On the shaft of a magnetically levitated pump, this spacer keeps the motor's permanent magnet 20 mm away from the laminated ring of a magnetic bearing, so that little of the magnet's field strays into the bearing. The ground steel shaft is 36.04 mm in diameter, turns at 25,000 rpm and may run 100 K warm. Fixed motor windings surround the spacer at a radius of 25.8 mm, and the shaft can shift 0.15 mm before it lands. The spacer must never loosen or upset the balance. One sits at each end of the magnet, making 3,000 a year.

The spacer must be non-magnetic and keep its grip when hot and spinning. Titanium grade 5 does both. It expands less than the steel shaft, so 100 K of warming tightens the fit by about 0.01 mm on the diameter.

The bore is 36.00 mm, a shrink fit of 0.04 mm. If the shaft did not yield at all, the hoop stress would be 0.02 / 18 x 110,000 = 122 MPa, far below what the alloy bears. The rim moves at only 62 m/s and adds less than 20 MPa.

The outside is 47 mm, which leaves 2.3 mm to the windings. Length is 20 mm, the whole distance to be kept. It is a plain ring turned from hollow bar, with a honed bore and 0.4 mm edge breaks. With no holes or flats, only an uneven wall can unbalance it: without its bore it would weigh 154 g, so each 0.01 mm between the centres of bore and outside adds about 1.5 g mm. The outside is therefore finished on a mandrel in the honed bore, and the shaft is balanced with both spacers on.

The model, in build123d:

```python
"""Shaft sleeve."""

from math import dist, radians, tan
from build123d import *

UNDER = (Align.CENTER, Align.CENTER, Align.MAX)


def section(*corners, edge=0.4, datum=0):
    """Half section (r, z), anticlockwise. Square outside corners are broken by edge, or by a corner's third number."""
    points = []
    for a, b, c in zip(corners[-1:] + corners[:-1], corners, corners[1:] + corners[:1]):
        ways = [((p[0] - b[0]) / dist(p[:2], b[:2]), (p[1] - b[1]) / dist(p[:2], b[:2])) for p in (a, c)]
        square = b[0] > 0 and ways[0][1] * ways[1][0] - ways[0][0] * ways[1][1] > 0.99
        size = b[2] if len(b) > 2 else edge * square
        points += [(round(b[0] + size * u, 3), round(b[1] + size * v - datum, 3)) for u, v in ways[:2 if size else 1]]
    return points


def ring(inner, outer, height, edge=0.4):
    return section((inner, 0), (outer, 0), (outer, height), (inner, height), edge=edge)


SHAFT_R = 18
SLEEVE_R = 23.5
SHAFT_SLEEVE_H = 20
SHAFT_SLEEVE = ring(SHAFT_R, SLEEVE_R, SHAFT_SLEEVE_H)


def revolved(points, mode=Mode.ADD):
    with BuildSketch(Plane.XZ) as sketch:
        Polygon(*points, align=None)
    revolve(sketch.sketch, Axis.Z, mode=mode)


def drill(*patterns):
    for h in patterns:
        r, depth = h["d"] / 2, h["depth"]
        steps = [h["counterbore"]] if "counterbore" in h else []
        steps += [(h["tap"], h["tap_depth"])] if "tap" in h else []
        with BuildPart(mode=Mode.PRIVATE) as cutter:
            revolved([(0, -depth - (r / tan(radians(h.get("angle", 140) / 2)) if r < 13 else 0)), (r, -depth), (r, 0), (0, 0)])
            for d, length in steps:
                Cylinder(d / 2, length, align=UNDER)
            if "countersink" in h:
                Cone(0, h["countersink"] / 2, h["countersink"] / 2, align=UNDER)
        with Locations(*[Plane(p, z_dir=-Vector(h["along"])) for p in h["holes"]]):
            add(cutter.part, mode=Mode.SUBTRACT)


points = SHAFT_SLEEVE
patterns = ()

with BuildPart() as piece:
    revolved(points)
    drill(*patterns)

result = piece.part
```
